A mower's front caster wheel turns on this pin, which stays put in the fork while the wheel runs on it in wet grass and grit. The fork's legs are 58.4 mm apart inside and 3.6 mm thick, with 6.1 mm holes; the plastic wheel's hub is 57.6 mm long, and its bore narrows to 6.2 mm at both ends. Allow for the whole mower, 100 N, landing on one caster, and for 40,000 pins a year that go in from one side and can be taken out again.

With 40,000 a year and only a head and a groove to form, the pin is cold headed from 6 mm stainless 304 wire in one blow, and its groove is rolled. Nothing is cut away, and the drawn surface serves as the running surface.

The head is 10 mm across and 1.8 mm thick, so it can't pull through the 6.1 mm hole. From head to groove is 66 mm against 65.6 mm over the fork's legs, which leaves about 0.4 mm of end play. The groove is 5 mm across and 0.75 mm wide, for a standard E-clip. The tip is chamfered to find the second leg.

Even if the full 100 N acted at mid-span, 100 × 62 / 4 = 1,550 N mm would give 73 MPa in a 6 mm pin. The wheel really bears near its hub's ends, close to the legs, so the stress is far lower.

The part in CadQuery (millimetres):

```python
"""Caster axle."""

import math
import cadquery as cq

DRAFT = 1.0  # degrees, on moulded walls
CASTER_R = 42
COLLAR_HEIGHT = 99
FORK_Z, FORK_HALF, FORK_WALL, CASTER_AXLE_D = -12, 28.4, 3.6, 6


def tan(degrees):
    return math.tan(math.radians(degrees))


FORK_EYE_Z = CASTER_R - COLLAR_HEIGHT
FORK_INSIDE = FORK_HALF + (FORK_Z - FORK_EYE_Z) * tan(DRAFT)
AXLE_HALF = round(FORK_INSIDE + FORK_WALL + 0.2, 1)

r, half = CASTER_AXLE_D / 2, AXLE_HALF
axle = (
    cq.Workplane("XZ")
    .polyline([
        (0, -half - 1.8), (4.6, -half - 1.8), (5, -half - 1.4), (5, -half),
        (r, -half), (r, half), (2.5, half), (2.5, half + 0.75),
        (r, half + 0.75), (r, half + 2), (r - 0.5, half + 2.5), (0, half + 2.5),
    ])
    .close()
    .revolve(360, (0, 0, 0), (0, 1, 0))
)

result = axle
```
